Design the hollow spindle of a 300 kg welding turntable. Depths run down from the face on which the table sits.

- DN 100 pipe, 114.3 mm, passes through with room to spare.
- Table: 206 mm pilot, 4 mm deep; six M8 on a 186 circle.
- A felt seal rubs on the same 206 mm rim, 7 to 14 mm down.
- Two opposed taper roller bearings, 160 mm bore, cones 30 mm wide. Their outward back faces lie 18 and 88 mm down. The upper one needs a 174 mm shoulder.
- Gear: 160 mm bore, 88 to 110 mm down, on an 8 x 7 x 18 key.
- Ring nut: M158 x 2, 110 to 123 mm down; it sets the bearings.
- Loads: 2.94 kN across the axis, 160 mm above the datum, and 350 N m of torque, reversing.
- 300 a year.

The bearings fix the outside at 160 mm, and a 140 mm bore leaves a 10 mm wall. At the upper bearing the load bends it with 2.943 kN x 178 mm = 524 N m, only about 3 MPa, so plain S355 hollow bar will do. The thinnest places are 7.3 mm at the thread relief and 6 mm under the keyseat.

The diameters step down from the flange, so bearings, gear and nut go on from below. The upper cone is pressed on a 160.03 mm seat. The lower one slides on 159.97 mm, because the nut must be able to move it to set the bearings. The gear's seat is smaller again.

One 15 mm flange serves as table pilot, felt track and thread for the six M8. The piece is turned, the keyseat milled and the flange tapped. Both bearing seats are then ground in one holding, which keeps them in line.

The part in FreeCAD (millimetres):

```python
"""Spindle, flange up. The face on which the table sits is z = 75, so a depth in the brief is 75 - z."""

import FreeCAD as App
import Part
from FreeCAD import Vector
import math

BORE = 140
SLIP = 0.03  # taken off a shaft that slides into its bore
WIDE_RUN = 0.15  # the same, from 200 across
MAIN_BEARING = (160, 220, 32)  # ISO 355 T4DB160
CONE_W = 30
CONE_SEAT = MAIN_BEARING[0] + 0.03
GEAR_SEAT = MAIN_BEARING[0] - 0.1
UPPER_CONE, LOWER_CONE = 57, -13  # back faces
CONE_SHOULDER = 174
FLANGE_D, FLANGE_BOTTOM, FLANGE_TOP, FLANGE_PCD = 206, 60, 75, 186
SPINDLE_END = -48
SPINDLE_THREAD = 158
SPINDLE_RELIEF = (154.6, 4)
NUT_TOP = -35
GEAR_KEY, GEAR_KEY_Z = (8, 7, 18, 4), -24  # DIN 6885: width, height, length, depth in the shaft


def polar(r, angle):
    return r * math.cos(math.radians(angle)), r * math.sin(math.radians(angle))


def circle_of(diameter, count, start=0):
    return [polar(diameter / 2, start + 360 * k / count) for k in range(count)]


def chamfered(section):
    """The corners (radius, z) of a half section; a third number chamfers that corner."""
    points = []
    for before, corner, after in zip(section[-1:] + section, section, section[1:] + section[:1]):
        if len(corner) == 2:
            points.append(corner)
            continue
        for other in (before, after):
            share = corner[2] / math.hypot(other[0] - corner[0], other[1] - corner[1])
            points.append((corner[0] + (other[0] - corner[0]) * share, corner[1] + (other[1] - corner[1]) * share))
    return points


def half_section(section):
    points = [Vector(r, 0, z) for r, z in chamfered(section)]
    return Part.Face(Part.makePolygon(points + points[:1]))


def key_outline(key, shaft_d, z):
    """The floor of a keyseat on the +x side of a shaft."""
    x = shaft_d / 2 - key[3]
    r = key[0] / 2
    end = key[2] / 2
    low, high = z - end + r, z + end - r
    return Part.Face(Part.Wire([
        Part.LineSegment(Vector(x, r, low), Vector(x, r, high)).toShape(),
        Part.Arc(Vector(x, r, high), Vector(x, 0, z + end), Vector(x, -r, high)).toShape(),
        Part.LineSegment(Vector(x, -r, high), Vector(x, -r, low)).toShape(),
        Part.Arc(Vector(x, -r, low), Vector(x, 0, z - end), Vector(x, r, low)).toShape(),
    ]))


SEAT_R, RELIEF_TOP = MAIN_BEARING[0] / 2, NUT_TOP + 3
SPINDLE_SECTION = [(BORE / 2, SPINDLE_END, 1), (SPINDLE_THREAD / 2, SPINDLE_END, 1.5), (SPINDLE_THREAD / 2, RELIEF_TOP - SPINDLE_RELIEF[1]),
                   (SPINDLE_RELIEF[0] / 2, RELIEF_TOP - SPINDLE_RELIEF[1]), (SPINDLE_RELIEF[0] / 2, RELIEF_TOP), (GEAR_SEAT / 2, RELIEF_TOP),
                   (GEAR_SEAT / 2, LOWER_CONE), (SEAT_R - SLIP / 2, LOWER_CONE), (SEAT_R - SLIP / 2, UPPER_CONE - CONE_W), (CONE_SEAT / 2, UPPER_CONE - CONE_W),
                   (CONE_SEAT / 2, UPPER_CONE), (CONE_SHOULDER / 2, UPPER_CONE),
                   (CONE_SHOULDER / 2, FLANGE_BOTTOM), ((FLANGE_D - WIDE_RUN) / 2, FLANGE_BOTTOM, 1), ((FLANGE_D - WIDE_RUN) / 2, FLANGE_TOP, 0.7), (BORE / 2, FLANGE_TOP, 1)]
FLANGE_HOLES = circle_of(FLANGE_PCD, 6, 30)

spindle = half_section(SPINDLE_SECTION).revolve(Vector(0, 0, 0), Vector(0, 0, 1), 360)
spindle = spindle.cut(key_outline(GEAR_KEY, 2 * SEAT_R, GEAR_KEY_Z).extrude(Vector(GEAR_KEY[1], 0, 0)))
for x, y in FLANGE_HOLES:
    spindle = spindle.cut(Part.makeCylinder(8 / 2, FLANGE_TOP - FLANGE_BOTTOM + 2, Vector(x, y, FLANGE_BOTTOM - 1)))

result = spindle
Part.show(result)
```
